On the left of a quadcopter's floating video pod, one piece must hold a video antenna and rest the pod on its rear damper. Positions are x to the left, y aft and z up from the craft's datum: the pod's side is a flat face at x = 11.65, with M2 screw points at (y, z) = (8.3, 63.5) and (15.6, 61.5); the pod ends at y = 24, and behind it the left half is free for the piece; the damper stands at (19.5, 12.5), meets the piece at z = 57, and has a 4.5 mm neck for a 2 mm wall. The antenna's soft 3 mm stem, with a thin coaxial lead at its end, must leave at (13.1, 46, 70.2), pointing aft, 19.5 degrees outward and 20.5 degrees up, and be replaceable after a crash; the damper carries about 2 N, and 600 are needed a year.

Three directions meet here: the pod's upright side, the level damper and the slanting antenna. A printed piece joins them without assembly, so I print it in ASA, standing on the damper's ear.

The body is a fin 3.8 mm thick against the pod. The screw heads sink into it and leave 1.5 mm under each. The ear is 2 mm thick, as the damper's neck asks, and 11 mm wide. At 2 N and 4 mm from the fin it sees only 8 N mm, about 1 MPa. Its hole has a lead-in for the rubber head.

The stem sits in a sleeve 16 mm long. The bore is 3.3 mm, but two rings narrow it to 2.5 mm and bite into the soft stem, so the antenna pushes in and pulls out without a screw. The rings' flanks slope at 45 degrees. A slit 1.4 mm wide along the sleeve lets the coaxial lead slip in sideways, so its plug never has to pass the bore.

CAD program (CadQuery, mm):

```python
"""Left antenna holder. A fin with the antenna's sleeve inside and the rear damper's ear outside; in the craft's axes."""

import math

import cadquery as cq

STEP = 55  # top of the front arms to top of the rear arms
M2_CLEAR = 2.2
LEAD_IN = 0.4
PRINT_PLAY = 0.3
ARM_T = 5
REAR_ARM_Z = STEP - ARM_T
POD_Y, POD_Z, POD_PITCH = -45.5, 36.5, 15
CAMERA_W, CHEEK_T = 20, 1.5  # 20 mm camera
POD_HALF = (CAMERA_W + PRINT_PLAY) / 2
VTX_CENTRE = (39.75, 27.25)
VTX_PITCH = 25.5
VTX_SCREWS = [(VTX_CENTRE[0] + i * VTX_PITCH / 2, VTX_CENTRE[1] + k * VTX_PITCH / 2) for i, k in ((-1, -1), (-1, 1), (1, 1))]  # low front, high front, high rear
FIN_SCREW = (45, 40)
DAMPER_H = 7
DAMPER_NECK = 4.5
DAMPER_GRIP = 2
REAR_DAMPER = (19.5, 12.5)
FIN_X, FIN_T, FIN_SEAT, EAR_R = POD_HALF + CHEEK_T, 3.8, 1.5, 5.5
FIN_Z = REAR_ARM_Z + DAMPER_H
FIN_OUTLINE = [(1, 71), (2, 61), (5.5, FIN_Z), (24, FIN_Z), (28.5, 60.5), (46.5, 67), (44, 73), (25.5, 73.7)]
FIN_TAPER = [(13.4, 0), (17, 0), (17, 14)]  # in plan
ANTENNA_AT, ANTENNA_SPLAY, ANTENNA_RISE = (13.1, 46, 70.2), 19.5, 20.5  # where the stem leaves its sleeve
SLEEVE_L, SLEEVE_W = 17, 6
SLEEVE_SLIT = 1.4  # the coaxial lead slips in from below
RING_BORE, RING_W, RINGS = 2.5, 3, (4.5, 13)  # two rings in the sleeve bite into the soft stem
STEM_D = 3
POD = cq.Location((0, POD_Y, POD_Z), (1, 0, 0), -POD_PITCH)
ANTENNA = cq.Location(ANTENNA_AT, (0, 0, 1), -ANTENNA_SPLAY) * cq.Location((0, 0, 0), (1, 0, 0), ANTENNA_RISE - 90)


def mouth(d):
    """The lead-in of a bore that runs along +z from the origin."""
    return cq.Solid.makeCone(d / 2 + LEAD_IN, d / 2 - LEAD_IN, 2 * LEAD_IN)


def sleeve_bore():
    """Runs along -z; its rings have flanks of 45 degrees."""
    wide, narrow = (STEM_D + PRINT_PLAY) / 2, RING_BORE / 2
    foot = RING_W / 2 + wide - narrow
    rings = [(r, dz - z) for z in RINGS for r, dz in ((wide, foot), (narrow, RING_W / 2), (narrow, -RING_W / 2), (wide, -foot))]
    profile = [(0, 0), (wide, 0), *rings, (wide, -1.5 * SLEEVE_L), (0, -1.5 * SLEEVE_L)]
    return cq.Workplane("XZ").polyline(profile).close().revolve(360, (0, 0), (0, 1))


screws = [(POD * cq.Location((0, *p))).toTuple()[0][1:] for p in (FIN_SCREW, VTX_SCREWS[2])]

sleeve = (
    cq.Workplane()
    .box(2 * SLEEVE_W, SLEEVE_W, SLEEVE_L - 1, centered=(False, True, False))
    .edges("|Z")
    .fillet(1.5)
    .translate((-SLEEVE_W / 2, 0, -SLEEVE_L))
)
outside = cq.Workplane("YZ", origin=(FIN_X + FIN_T, 0, 0)).rect(200, 200).extrude(50)
plate = cq.Workplane("YZ", origin=(FIN_X, 0, 0)).polyline(FIN_OUTLINE).close().extrude(FIN_T).edges("|X").fillet(0.8)
taper = cq.Workplane(origin=(0, 0, FIN_Z)).polyline(FIN_TAPER).close().extrude(20)

ear_root = FIN_X - REAR_DAMPER[0]
ear_flat = EAR_R * math.tan(math.radians(22.5))  # half a side of the octagon
ear = (
    cq.Workplane()
    .polyline([(ear_root, -EAR_R), (ear_flat, -EAR_R), (EAR_R, -ear_flat), (EAR_R, ear_flat), (ear_flat, EAR_R), (ear_root, EAR_R)])
    .close()
    .moveTo(0, 0)
    .circle(DAMPER_NECK / 2)
    .extrude(DAMPER_GRIP)
    .cut(mouth(DAMPER_NECK))
    .translate((*REAR_DAMPER, FIN_Z))
)

slit = cq.Workplane().box(SLEEVE_SLIT, SLEEVE_W, 3 * SLEEVE_L, centered=(True, False, True))

fin = (
    cq.Workplane(obj=sleeve.val().moved(ANTENNA))
    .cut(outside)
    .union(plate)
    .cut(taper)
    .union(ear)
    .cut(cq.Workplane(obj=sleeve_bore().val().moved(ANTENNA)))
    .cut(cq.Workplane(obj=slit.val().moved(ANTENNA)))
    .cut(mouth(STEM_D).moved(ANTENNA * cq.Location((0, 0, -1), (1, 0, 0), 180)))
)
fin = (
    fin.copyWorkplane(cq.Workplane("YZ", origin=(FIN_X + FIN_T, 0, 0)))
    .pushPoints(screws)
    .cboreHole(M2_CLEAR, 4.2, FIN_T - FIN_SEAT, FIN_T)
)

result = fin
```
